A router's spindle motor, a 125 mm cylinder weighing 23 kg, is gripped by two clamps whose rear halves are already fixed; this is the removable front half. From the spindle's axis, the rear half is 170 mm wide and 50 mm high, and its face lies 1 mm behind the axis. It has four M8 threads, 74 mm to each side and 13 mm above and below the clamp's middle. A sheet box leaves 88 mm to each side and 85 mm to the front. Tool forces pull on one clamp with up to 710 N. Damp air, 10 to 40 °C. Make 240 yearly.

The grip should come from the screws, so the halves must never touch. I end this half 1 mm ahead of the axis, which leaves a 2 mm gap to close on.

It is 6061-T6, 50 mm high like its mate, milled as one profile with the half bore of 125 mm, then drilled 9 mm through the ears. Four M8 screws share 710 N, under 180 N each, so their preload goes almost wholly into grip.

The ears are 44 mm thick. They hardly bend under the screws, and the screw heads sit well behind the crest. In front the wall is 16 mm at the crest and about 13 mm at the sloping flanks, thick enough to press evenly on a motor housing that mustn't be dented. The crest lies 78.5 mm from the axis, inside the box's 85 mm. The corners between ears, flanks and crest have 11 mm radii, which an ordinary end mill can follow.

The part in CadQuery (millimetres):

```python
"""Clamp cap."""

import cadquery as cq

CLEAR = {3: 3.4, 4: 4.5, 5: 5.5, 6: 6.6, 8: 9, 10: 11, 12: 13.5}  # ISO 273, medium
SPINDLE_D = 125
CLAMP_HALF = 85
CLAMP_H = 50
CLAMP_PINCH = (148, 26)
CLAMP_EAR = 45

crest = SPINDLE_D / 2 + 16
half = [(CLAMP_HALF, -1), (CLAMP_HALF, -CLAMP_EAR), (62, -CLAMP_EAR), (30, -crest)]

part = (
    cq.Workplane("XY")
    .polyline([(-x, y) for x, y in half] + half[::-1])
    .close()
    .extrude(CLAMP_H / 2, both=True)
    .edges("|Z")
    .filter(lambda e: abs(e.Center().x) < CLAMP_HALF - 1)
    .fillet(11)
)
spindle = cq.Workplane("XY").circle(SPINDLE_D / 2).extrude(CLAMP_H / 2, both=True)
pinch = (
    cq.Workplane("XZ", origin=(0, -1, 0))
    .rarray(*CLAMP_PINCH, 2, 2)
    .circle(CLEAR[8] / 2)
    .extrude(CLAMP_EAR)
)

result = part.cut(spindle).cut(pinch)
```
